Beside the lift frame in a robot's column, one support holds two drive boards, two end sensors and the fixed end of a cable chain. Datum: column axis y = 0, floor z = 0; front is −y.

- Frame side: flat from y = 24 to 70, M4 threads at y = 62, z = 86, 180, 290 and 400. Lead passages of 12, open to the rear by 6 mm slots, at y = 58, z = 102, 122 and 154.
- Boards, outside: 70 x 80, centred on y = 0, z = 102 and 280, holes 4 in from the edges, on bought standoffs with 4.2 shanks.
- Sensors, inside: at y = −46.5, z = 104.5 and 419.5, two M3 screws 20 apart along y; leads go out behind them.
- Chain bridge, inside: M3 threads at y = −53, z = 330 and 340; up to 10 N sideways.
- Lines cross in front of y = −47 from z = 350 to 410, and tubes in front of y = −40 below z = 76.
- Room: y = ±69, z = 40 to 429.

Everything here is light and lies in one plane, so a flat sheet does the work of several brackets. It is 5052, 3 mm thick, laser-cut and then drilled in a jig. That thickness takes clinch standoffs and short M3 threads for the sensors.

The sheet is 134 x 375. It is screwed to the frame along its rear edge and overhangs forward from y = 24. Pulled outward, it lifts off the frame as far back as the screws at y = 62. With 10 N at the chain bridge, 115 mm from them, a strip 100 mm high bends 0.3 mm, which neither chain nor sensors notice.

The three lead passages are repeated as holes with 6 mm slots to the rear edge, so leads go in with their plugs on. Two notches in the front edge let the chain's lines and the supply tubes cross. A 12 mm hole behind each sensor passes its lead. The bridge screws are countersunk, which keeps the outside flat for the cables.

CAD program (CadQuery, mm):

```python
"""Right carrier, drawn lying on its frame side: x is the column's y, y is the height above the floor, and z points outward from the frame."""

import cadquery as cq

STROKE = 300
CLEARANCE = {2.5: 2.9, 3: 3.4, 4: 4.5, 5: 5.5}        # ISO 273 medium
SINK = 2.24                        # ISO 10642 head, in diameters
FLANGE = 220
HAT_Y = -46
CARRIER_T, CARRIER_Y, CARRIER_Z = 3, (-66, 68), (53, 428)
CARRIER_SCREWS = (62, (86, 180, 290, 400))
TUBE_WAY, CHAIN_WAY = (-40, 76), (-47, 350, 410)                                  # notches in the right carrier's front edge
PASSAGE_Y, PASSAGE_Z, PASSAGE_D, PASSAGE_SLOT = 58, (102, 122, 154), 12, 6        # open to the rear: the leads go in with their plugs on
CHAIN_END_Z = (315, 290)
CHAIN_END = (20, 14, 30)
CHAIN_PLATE_T = 10
CHAIN_PLATE_H = 20
BRIDGE_T = 6
FLAG_Z = 112
FLAG_T = 1
SENSOR_HOLES = 20
SENSOR_TRIP = 7.5
STANDOFF_D = 4.2
BOARD_MARGIN = 4
AXIS_BOARD = (70, 80)
AXIS_BOARD_Z = (102, 280)
CHAIN_Y, CHAIN_PLATE_Z = HAT_Y - CHAIN_PLATE_T, [z + CHAIN_END[2] - CHAIN_PLATE_H for z in CHAIN_END_Z]


def grid(w, h, centre=(0, 0)):
    return [(centre[0] + i * w / 2, centre[1] + j * h / 2) for i in (1, -1) for j in (1, -1)]


def panel(x0, x1, y0, y1, r):
    return (
        cq.Workplane("XY")
        .center((x0 + x1) / 2, (y0 + y1) / 2)
        .rect(x1 - x0, y1 - y0)
        .extrude(CARRIER_T)
        .edges("|Z")
        .fillet(r)
    )


def board_holes(size, centre=(0, 0)):
    return grid(size[0] - 2 * BOARD_MARGIN, size[1] - 2 * BOARD_MARGIN, centre)


SENSOR_Y, SENSOR_Z = HAT_Y - FLAG_T / 2, (FLAG_Z - SENSOR_TRIP, FLAG_Z + STROKE + SENSOR_TRIP)
RIGHT_STANDOFFS = [p for z in AXIS_BOARD_Z for p in board_holes(AXIS_BOARD, (0, z))]
BRIDGE_POINTS = [(CHAIN_Y + BRIDGE_T / 2, CHAIN_PLATE_Z[0] + CHAIN_PLATE_H * k / 4) for k in (1, 3)]
SENSOR_SCREWS = [(SENSOR_Y + side * SENSOR_HOLES / 2, z) for z in SENSOR_Z for side in (1, -1)]

carrier = (
    panel(*CARRIER_Y, *CARRIER_Z, 3)
    .cut(panel(-FLANGE, TUBE_WAY[0], 0, TUBE_WAY[1], 3))
    .cut(panel(-FLANGE, *CHAIN_WAY, 3))
)

result = (
    carrier.faces(">Z")
    .workplane(origin=(0, 0, CARRIER_T))
    # passages for the leads and the sensors
    .pushPoints([(PASSAGE_Y, z) for z in PASSAGE_Z] + [(SENSOR_Y, z) for z in SENSOR_Z])
    .hole(PASSAGE_D)
    .pushPoints([((PASSAGE_Y + FLANGE) / 2, z) for z in PASSAGE_Z])
    .slot2D(FLANGE - PASSAGE_Y + PASSAGE_SLOT, PASSAGE_SLOT)
    .cutThruAll()
    # screws and standoffs
    .pushPoints([(CARRIER_SCREWS[0], z) for z in CARRIER_SCREWS[1]])
    .hole(CLEARANCE[4])
    .pushPoints(BRIDGE_POINTS)
    .cskHole(CLEARANCE[3], SINK * 3, 90)
    .pushPoints(RIGHT_STANDOFFS)
    .hole(STANDOFF_D)
    # M3 threads, drawn at their nominal diameter
    .pushPoints(SENSOR_SCREWS)
    .hole(3)
)
```
